At each end of a slide's moving table, a steel sealing strip comes out of the table and must be laid flat on the covers again. This part does that. Datum: the table's end face, x outward, at the height of the drive screw's axis; z is negative toward the load face.
- Strip: 36 mm wide, 0.1 mm thick, pulled to 30 N. Inside the table it slopes at 20 degrees; outside, it lies on covers at z −15. No bend below R40.
- Table end: 57 mm wide, from z −16 to the load face at −28, with a 37 mm wide window for the strip, and M3 threads at y ±21.8, z −22.
- Nothing may stand beyond the load face.
- At the end of travel a fixed clamp is 14 mm from the table's end; the end buffer can give 5 mm more.
- Slides over the strip at 250 mm/s, dry and dusty.
- 600 a year.

Turning the strip through 20 degrees presses it on this part with 2 x 30 x sin 10° = 10 N. That is light, but it rubs all the time, so I choose acetal, which slides dry on steel. The curved sole and 600 pieces a year suit a mould.

The sole is an arc of R40. A bend of 20 degrees at that radius is 13.7 mm long in x. The body is 7 mm thick, which leaves 2 mm to the clamp in a crash, so a 7 mm tongue carries the arc on into the table's window. It is 36.4 mm wide, with 0.3 mm of play each side. At its outer edge the sole stands 0.3 mm off the strip.

Three pockets in the back, 4.8 mm deep, keep the thick middle from sinking and leave a 2.2 mm front wall. The screw heads are sunk 3.4 mm. The lower edge stays 0.5 mm short of the load face.

CAD program (FreeCAD, mm):

```python
"""Strip deflector. End piece of the table: its curved sole lays the strip back onto the covers."""

import math
import FreeCAD as App
import Part
from FreeCAD import Vector

CLEAR = {2.5: 2.9, 3: 3.4, 4: 4.5}
TABLE_W = 57
FACE_Z = -28
TABLE_EDGE = 0.5
DEFLECTOR_T, DEFLECTOR_R, DEFLECTOR_EDGE, DRAFT = 7, 4, 1.5, 3
TONGUE_L, TONGUE_W, TONGUE_Z = 7, 36.4, -19.2  # carries the sole on into the table's window
DEFLECTOR_SCREWS = [(s * 21.8, -22) for s in (-1, 1)]
CORING_W, CORING_H, CORING_Z, CORING_DEEP, CORING_RIB = 10.4, 6.2, -22.3, 4.8, 1.3  # pockets in the deflector's back
HEAD_BORE, HEAD_DEEP = {3: 6.4, 4: 8}, {3: 3.4, 4: 4.3}
STRIP_T = 0.1
STRIP_R = 40
SOLE_GAP = 0.3
COVER_Z = -15


def holes(x, spots, d, depth, way=1):
    """Bores at places (y, z) on a face across X that looks along way."""
    return [Part.makeCylinder(d / 2, depth, Vector(x, y, z), Vector(-way, 0, 0)) for y, z in spots]


def span(x, y0, y1, z0, z1):
    """A rectangular wire across X."""
    return Part.makePolygon([Vector(x, y0, z0), Vector(x, y1, z0), Vector(x, y1, z1), Vector(x, y0, z1),
                             Vector(x, y0, z0)])


def rounded(x, y, z, w, h, r):
    """A rectangular wire across X with round corners, centred on (y, z)."""
    corners = []
    for i, (sy, sz) in enumerate([(1, 1), (-1, 1), (-1, -1), (1, -1)]):
        centre = Vector(x, y + sy * (w / 2 - r), z + sz * (h / 2 - r))
        angles = [math.radians(90 * i + a) for a in (0, 45, 90)]
        corners.append([centre + Vector(0, r * math.cos(a), r * math.sin(a)) for a in angles])
    edges = []
    for corner, following in zip(corners, corners[1:] + corners[:1]):
        edges.append(Part.Arc(*corner).toShape())
        edges.append(Part.LineSegment(corner[2], following[0]).toShape())
    return Part.Wire(edges)


def coring(y):
    """A pocket that narrows with its depth."""
    inset = CORING_DEEP * math.tan(math.radians(DRAFT))
    return Part.makeLoft([
        rounded(0, y, CORING_Z, CORING_W, CORING_H, 1),
        rounded(CORING_DEEP, y, CORING_Z, CORING_W - 2 * inset, CORING_H - 2 * inset, 1 - inset),
    ], True, True)


def slot(y, z, length, width, depth):
    """An upright slot, sunk from the back along X."""
    r, h = width / 2, (length - width) / 2
    a, b = Vector(0, y + r, z + h), Vector(0, y - r, z + h)
    c, d = Vector(0, y - r, z - h), Vector(0, y + r, z - h)
    wire = Part.Wire([
        Part.Arc(a, Vector(0, y, z + h + r), b).toShape(),
        Part.LineSegment(b, c).toShape(),
        Part.Arc(c, Vector(0, y, z - h - r), d).toShape(),
        Part.LineSegment(d, a).toShape(),
    ])
    return Part.Face(wire).extrude(Vector(depth, 0, 0))


DEFLECTOR_Z = COVER_Z - STRIP_T - SOLE_GAP  # its sole, at the outer face
SOLE_RISE = STRIP_R - math.sqrt(STRIP_R**2 - DEFLECTOR_T**2)


def deflector_body():
    face, draft = FACE_Z + TABLE_EDGE, (DEFLECTOR_T - DEFLECTOR_EDGE) * math.tan(math.radians(DRAFT))
    y = -TABLE_W / 2
    outer = Vector(DEFLECTOR_T, y, DEFLECTOR_Z)
    inner = Vector(0, y, DEFLECTOR_Z - SOLE_RISE)
    half = DEFLECTOR_T / 2
    middle = Vector(half, y, DEFLECTOR_Z - STRIP_R + math.sqrt(STRIP_R**2 - half**2))
    sole = Part.Arc(outer, middle, inner).toShape()
    sides = Part.makePolygon([
        inner,
        Vector(0, y, face),
        Vector(DEFLECTOR_T - DEFLECTOR_EDGE, y, face + draft),
        Vector(DEFLECTOR_T, y, face + DEFLECTOR_EDGE),
        outer,
    ])
    piece = Part.Face(Part.Wire([sole] + sides.Edges)).extrude(Vector(0, TABLE_W, 0))

    table = Part.makeBox(2 * DEFLECTOR_T, TABLE_W, -FACE_Z, Vector(-DEFLECTOR_T, y, FACE_Z))
    upright = [e for e in table.Edges if e.BoundBox.ZLength > -FACE_Z / 2]
    piece = piece.common(table.makeFillet(DEFLECTOR_R, upright))
    return piece.cut(holes(DEFLECTOR_T, DEFLECTOR_SCREWS, HEAD_BORE[3], HEAD_DEEP[3]))


body = deflector_body()

# the tongue
inset = TONGUE_L * math.tan(math.radians(1.5))
tongue = Part.makeLoft([
    span(0, -TONGUE_W / 2, TONGUE_W / 2, TONGUE_Z, DEFLECTOR_Z),
    span(-TONGUE_L, -TONGUE_W / 2 + inset, TONGUE_W / 2 - inset, TONGUE_Z + inset, DEFLECTOR_Z - inset),
], True, True)
tongue = tongue.common(Part.makeCylinder(
    STRIP_R, TABLE_W, Vector(DEFLECTOR_T, -TABLE_W / 2, DEFLECTOR_Z - STRIP_R), Vector(0, 1, 0)))
piece = body.fuse(tongue).removeSplitter()

cuts = holes(0, DEFLECTOR_SCREWS, CLEAR[3], DEFLECTOR_T, -1)
cuts += [coring(i * (CORING_W + CORING_RIB)) for i in (-1, 0, 1)]
cuts += [slot(s * (TABLE_W / 2 - 2.5), DEFLECTOR_SCREWS[0][1], CORING_H, 2, CORING_DEEP / 2) for s in (-1, 1)]

result = piece.cut(cuts).removeSplitter()
Part.show(result)
```
